This part joins a drive shaft to a track's sprocket, outside a vehicle's hull. It passes 398 N m at the peak, in both directions. Take distances outward from the hull's wall.

- Shaft: 40 mm, ending at 138, with an M12 thread in its end. A 12 × 8 × 80 key lies from 55.5 to 135.5.
- Bearing: its inner ring ends at 53, 52.8 mm in diameter, and is clamped through your part by a 70 mm washer on the M12 bolt.
- Seal ring: 55 mm bore, 10 mm long, pressed on; its outer end lies at 64.
- Housing: its 82 mm mouth runs from 63 to 69, and must keep mud off the seal behind it.
- Sprocket: 15 mm thick, 60 mm bore, inner face at 85, with six 11 mm holes on a 100 mm circle. With its screws out it must turn freely, for towing.

It works in mud and water. We need 200 a year.

The key sets the length. At 398 N m it bears 398 / 0.020 / (3 × 68) = 98 MPa over its whole length, so the hub covers it all, from the bearing at 53 to 139. That is 1 mm past the shaft's end, so the washer clamps hub and bearing together.

It is turned from C45, and the keyway is broached. The seal ring's seat is ground to 55.04 mm for the press fit; at the keyway's corners 3.5 mm of wall remain there. An 80 mm step follows from 64 to 70, and runs in the housing's mouth with 1 mm all round, as a grease-filled labyrinth.

The flange is 124 mm in diameter and 15 mm thick, with six M10 threads; each carries 398 / 0.05 / 6 = 1.3 kN. Outside the threads 7 mm of steel remain. Beyond the flange, a 59.95 mm pilot centres the sprocket, and lets it turn once its screws are out.

The part in CadQuery (millimetres):

```python
"""Sprocket hub."""

import cadquery as cq

HULL_W = 610
SIDE_T = 6
WALL_X = HULL_W / 2
GAUGE = 795
SPROCKET_T = 15
LABYRINTH_GAP = 1
DRIVE_SET = dict(d=40, od=80, w=18, land=52.8)
FLANGE_T = 16
GEARBOX_FACE = -SIDE_T - FLANGE_T
GEARBOX_PILOT = 4
SEAL_W = 8
SEAL_AT = 55
HUB_STEP, HUB_STEP_D = SEAL_AT + SEAL_W + LABYRINTH_GAP, 80  # the housing reaches over this step, as a labyrinth packed with grease
DRIVE_BEARINGS = (GEARBOX_FACE + GEARBOX_PILOT + 0.2, 35)
HUB_NOSE_D, HUB_START, HUB_FLANGE, HUB_PILOT, HUB_END, HUB_CIRCLE = 55, DRIVE_BEARINGS[1] + DRIVE_SET["w"], 70, 60, 139, 100
HUB_SEAT_D = HUB_NOSE_D + 0.04  # the ring is pressed on; sealant shuts that seat, and the keyway under the end washer
SPROCKET_AT = GAUGE / 2 - SPROCKET_T / 2 - WALL_X
KEY_W = 12
HUB_KEYWAY = 3.3


def disc(d, z0, z1):
    return cq.Workplane("XY", origin=(0, 0, z0)).circle(d / 2).extrude(z1 - z0)


KEYWAY_TO = DRIVE_SET["d"] / 2 + HUB_KEYWAY

flange_d, pilot, d = HUB_CIRCLE + 24, HUB_PILOT - 0.05, DRIVE_SET["d"]

seat = disc(HUB_SEAT_D, HUB_START, HUB_STEP).edges("<Z").chamfer(1.5)  # leads the seal's ring on, and leaves a face that bears on the inner ring alone
step = disc(HUB_STEP_D, HUB_STEP, HUB_FLANGE).edges("<Z").chamfer(0.8)
flange = disc(flange_d, HUB_FLANGE, SPROCKET_AT).edges("%CIRCLE").chamfer(0.8)
nose = disc(pilot, SPROCKET_AT, HUB_END).edges(">Z").chamfer(0.8)

hub = (
    seat.union(step)
    .union(flange)
    .union(nose)
    .cut(disc(d, HUB_START, HUB_END))
    .faces("<Z")
    .edges(cq.selectors.RadiusNthSelector(0))
    .chamfer(0.8)
)

keyway = (
    cq.Workplane("XY", origin=(0, 0, HUB_START))
    .center(KEYWAY_TO / 2, 0)
    .rect(KEYWAY_TO, KEY_W)
    .extrude(HUB_END - HUB_START)
)
holes = (
    cq.Workplane("XY", origin=(0, 0, HUB_FLANGE))
    .polarArray(HUB_CIRCLE / 2, 30, 360, 6)
    .circle(10 / 2)
    .extrude(SPROCKET_AT - HUB_FLANGE)
)

result = hub.cut(keyway).cut(holes)
```
